I need the eye of a small toy robot. When its lamp is on, it should glow as a ring round a dark pupil, and it should look dark when off.

It goes into a tube in the face from behind. Take the tube's rear end as datum. The hole there is 7.4 mm across and narrows forwards by 0.6° a side; the tube's rear end is 9.8 mm across. A 3 mm round LED sits on the same axis and its tip reaches 0.2 mm in front of the datum, so leave room for it. Behind the datum you have 3 mm before the circuit board's parts.

Children will poke it, and it must never come out through the front. Indoor use. Two per robot, 400,000 a year.

The eye has to spread light from one small lamp and be held from behind. I mould it in smoked, translucent polycarbonate, which looks dark until lit and takes a poke without cracking.

A flange 9.1 mm across and 1.1 mm thick bears on the tube's rear end, so the lens can't pass the 7.4 mm hole. The body tapers from 7.34 to 7.22 mm, which leaves 0.06 to 0.08 mm in the drafted hole. Cement at the flange keeps it from being pushed inwards.

The back is hollow, 4.2 mm across, so the 3 mm LED enters with 0.6 mm all round. The hollow ends in a cone of about 45° that throws light sideways into the ring. In front, a dome rises to 5.65 mm and is printed black as the pupil; the ring round it stays bare. The gate goes on the flange, where nobody sees it.

The model, in CadQuery:

```python
"""Eye lens."""

import cadquery as cq

EYE_D = 7.4

r = EYE_D / 2 - 0.03

# half section as (radius, z)
profile = (
    cq.Sketch()
    .polygon([
        (0, 3.4), (2.05, 1.3), (2.1, -1.1), (r + 0.9, -1.1), (r + 0.9, 0), (r, 0),
        (r - 0.06, 4.6), (2.3, 4.3), (2.1, 5.2), (1, 5.6), (0, 5.65), (0, 3.4),
    ])
    .vertices(cq.selectors.NearestToPointSelector((2.1, 5.2, 0)))
    .fillet(0.8)
    .reset()
    .vertices(cq.selectors.NearestToPointSelector((1, 5.6, 0)))
    .fillet(2)
    .reset()
)

# translucent; the frosted hollow cone spreads the lamp's light into the ring, and the domed pupil is printed black
lens = cq.Workplane("XZ").placeSketch(profile).revolve(360, (0, 0, 0), (0, 1, 0))

result = lens
```
